A small camera looks down past a robot's suction wand into totes. It needs a holder that protects it from knocks. Heights start at the camera's lens-side face, positive upward.

- Camera: 29 mm deep, 33 wide and 40 high, 70 g. The lens, 20 mm across, reaches down to −10. The cable plugs in on top.
- Two 3.4 mm holes run through the camera from front to back, 25 mm apart, at height 24.
- The arm's mounting pad is a flat face, 33 mm wide, from 15 to 33, with two M3 threads in line with those holes. It lies 17.5 mm from the lens axis.
- The camera must keep its aim when the robot jolts, and must be quick to exchange from outside.
- 0 to 50 °C, 5,000 a year.

At 5,000 a year a mould pays, and ABS takes knocks well, so the holder is an injection-moulded cup that is open at the top for the camera and its plug.

The walls are about 2.7 mm thick and the floor 3 mm, with 0.6° of draft inside and out. A round hood surrounds the lens and ends 2 mm beyond it, so a tote's rim meets the hood first.

Two long screws can pass through holder and camera into the pad. If they squeezed the plastic, it would creep and the camera would lose its aim. The front and back walls therefore each have two 5.94 mm holes for pressed-in metal spacers, 6 mm across and 3 mm long, which carry the force from screw head to camera to pad. Where the draft would stand proud, the outer faces are levelled to 35 mm apart. Slides in the mould form these seats and holes.

The part in FreeCAD (millimetres):

```python
"""Camera holder. The z axis is the lens axis, upward; the camera's lens-side face, height 0 in the brief, lies at z = -127."""

import math
import FreeCAD as App
import Part
from FreeCAD import Vector

PRESS = 0.03
SPACER_D = 6
ADAPTER_TOP = -94
ARM_H = 18
PAD_T = 5
PAD_HOLES = 25
CAMERA_W = 29
LENS_D = 20
HOLDER_W, HOLDER_TOP, HOLDER_END, HOLDER_DRAFT, HOOD_D, HOOD_H = 35, -84, -130, 0.6, 27, 9
CAMERA_Z, PAD_Z = HOLDER_END + 3, ADAPTER_TOP - ARM_H / 2


def rounded_rectangle(width, height, radius, z):
    x, y = width / 2, height / 2
    cx, cy = x - radius, y - radius
    up = Vector(0, 0, 1)
    return Part.Wire([
        Part.makeLine(Vector(x, -cy, z), Vector(x, cy, z)),
        Part.makeCircle(radius, Vector(cx, cy, z), up, 0, 90),
        Part.makeLine(Vector(cx, y, z), Vector(-cx, y, z)),
        Part.makeCircle(radius, Vector(-cx, cy, z), up, 90, 180),
        Part.makeLine(Vector(-x, cy, z), Vector(-x, -cy, z)),
        Part.makeCircle(radius, Vector(-cx, -cy, z), up, 180, 270),
        Part.makeLine(Vector(-cx, -y, z), Vector(cx, -y, z)),
        Part.makeCircle(radius, Vector(cx, -cy, z), up, 270, 360),
    ])


def drafted_block(width, height, radius, end):
    """Rounded block from HOLDER_TOP down to end, narrowing by the draft."""
    inset = (HOLDER_TOP - end) * math.tan(math.radians(HOLDER_DRAFT))
    top = rounded_rectangle(width, height, radius, HOLDER_TOP)
    bottom = rounded_rectangle(width - 2 * inset, height - 2 * inset, radius - inset, end)
    return Part.makeLoft([bottom, top], True, True)


def holder_skin():
    skin = drafted_block(HOLDER_W + 0.4, HOLDER_W + 4.4, 3.5, HOLDER_END)
    skin = skin.makeFillet(2.5, [e for e in skin.Edges if e.CenterOfMass.z < HOLDER_END + 0.01])
    hood_end = HOLDER_END - HOOD_H
    hood = Part.makeCone(HOOD_D / 2 - 0.2, HOOD_D / 2, HOOD_H, Vector(0, 0, hood_end))
    skin = skin.fuse(hood).removeSplitter()
    return skin.makeFillet(1.5, [e for e in skin.Edges if e.CenterOfMass.z < hood_end + 0.01])


def holder_core():
    core = drafted_block(CAMERA_W + 1, CAMERA_W + 5.2, 1.5, CAMERA_Z)
    lens_h = CAMERA_Z - HOLDER_END + HOOD_H
    lens = Part.makeCone(LENS_D / 2 + 0.5, LENS_D / 2 + 0.8, lens_h, Vector(0, 0, CAMERA_Z - lens_h))
    return core.fuse(lens).removeSplitter()


holder = holder_skin().cut(holder_core())
for side in (1, -1):  # seats for the screw heads and for the arm's mounting pad
    x = side * HOLDER_W / 2
    seat = Part.makeBox(1, 2 * HOLDER_W, ARM_H + 1,
                        Vector(min(x, x + side), -HOLDER_W, PAD_Z - (ARM_H + 1) / 2))
    holder = holder.cut(seat)
    for y in (-PAD_HOLES / 2, PAD_HOLES / 2):
        # pressed-in spacers carry the screws' force through the plastic
        hole = Part.makeCylinder((SPACER_D - 2 * PRESS) / 2, PAD_T, Vector(x, y, PAD_Z), Vector(-side, 0, 0))
        holder = holder.cut(hole)

result = holder.removeSplitter()
Part.show(result)
```
